- An upright on the nose of a robot's boom. It holds a level arm from which a spring balancer carries the welding hose.
- Datum: centre of a 60 mm square cross bar. The post stands against the bar's front face, held by two M10 threads in the bar, 40 apart and level.
- The arm is a 60 mm square tube, centred 400 above the datum, on the same face of the post as the bar. Its four M6 screws lie at ±20 across and ±17 up.
- An end plate sits under the bottom on four M4 screws, at ±34 both ways from the post's axis.
- Load: about 70 N, 630 mm out to the side, with jerks from the hose.
- Indoors, spatter. 120 a year.

The load makes 70 × 0.63 = 44 N m at the foot, which is little; the screws settle the section. I take 80 × 80 × 8 square tube in 6063-T6, sawn to 500 mm. The 8 mm wall gives the arm's M6 screws a full thread without inserts, and leaves metal in the corners for the end plate's M4 threads.

The two M10 screws clamp only the wall that touches the bar, so the tube isn't squeezed. Their heads go in through Ø18 holes in the opposite wall. Across their 40 mm spacing the moment is 1.1 kN a screw, which clamping friction can hold.

The post runs from 60 mm below the bar's centre to 40 mm above the arm's, so both seats bear over their full height. Both ends are deburred inside and out.

The part in FreeCAD (millimetres):

```python
"""Gallows post. Origin on the tube's axis at its foot, 60 below the cross bar's centre and 70 in front of it; z up, bar and arm against the -x face."""

import math
import FreeCAD as App
import Part
from FreeCAD import Vector

EDGE_BREAK = 0.5  # on cut edges that a hand meets


def grid(xs, ys):
    return [(x, y) for x in xs for y in ys]


PITCH = {4: 0.7, 6: 1}
CLEAR = {10: 11}
DRILL_POINT = 140


def tapped(point, direction, m, depth):
    """A drilled hole; depth is that of the thread."""
    core = (m - PITCH[m]) / 2
    drill_depth = depth + 2 * PITCH[m]
    thread = Part.makeCylinder(m / 2, depth, point, direction)
    drill = Part.makeCylinder(core, drill_depth, point, direction)
    tip = Part.makeCone(core, 0, core / math.tan(math.radians(DRILL_POINT / 2)),
                        point + direction * drill_depth, direction)
    return thread.fuse([drill, tip])


BAR_Z = 3260
POST_FOOT = 3200
JIB_Z = 3660
JIB_ROWS = (-17, 17)
POST_SCREWS = grid((-20, 20), (BAR_Z - POST_FOOT,))  # y, z
JIB_SCREWS = grid((-20, 20), [JIB_Z - POST_FOOT + row for row in JIB_ROWS])  # y, z
POST_CAP_SCREWS = grid((-34, 34), (-34, 34))  # x, y

size, wall, r, length = 80, 8, 10, 500


def rounded_bar(size, r):
    bar = Part.makeBox(size, size, length, Vector(-size / 2, -size / 2, 0))
    return bar.makeFillet(r, [e for e in bar.Edges if e.BoundBox.ZLength > length / 2])


tube = rounded_bar(size, r).cut(rounded_bar(size - 2 * wall, r - wall))
tube = tube.makeChamfer(EDGE_BREAK, [e for e in tube.Edges if e.BoundBox.ZLength < 0.01])

holes = []
for y, z in POST_SCREWS:
    holes.append(Part.makeCylinder(CLEAR[10] / 2, size + 0.5, Vector(size / 2, y, z), Vector(-1, 0, 0)))
    holes.append(Part.makeCylinder(18 / 2, 9, Vector(size / 2, y, z), Vector(-1, 0, 0)))
for y, z in JIB_SCREWS:
    holes.append(tapped(Vector(-size / 2, y, z), Vector(1, 0, 0), 6, 10))
for x, y in POST_CAP_SCREWS:
    holes.append(tapped(Vector(x, y, 0), Vector(0, 0, 1), 4, 9))

for hole in holes:
    tube = tube.cut(hole)

result = tube
Part.show(result)
```
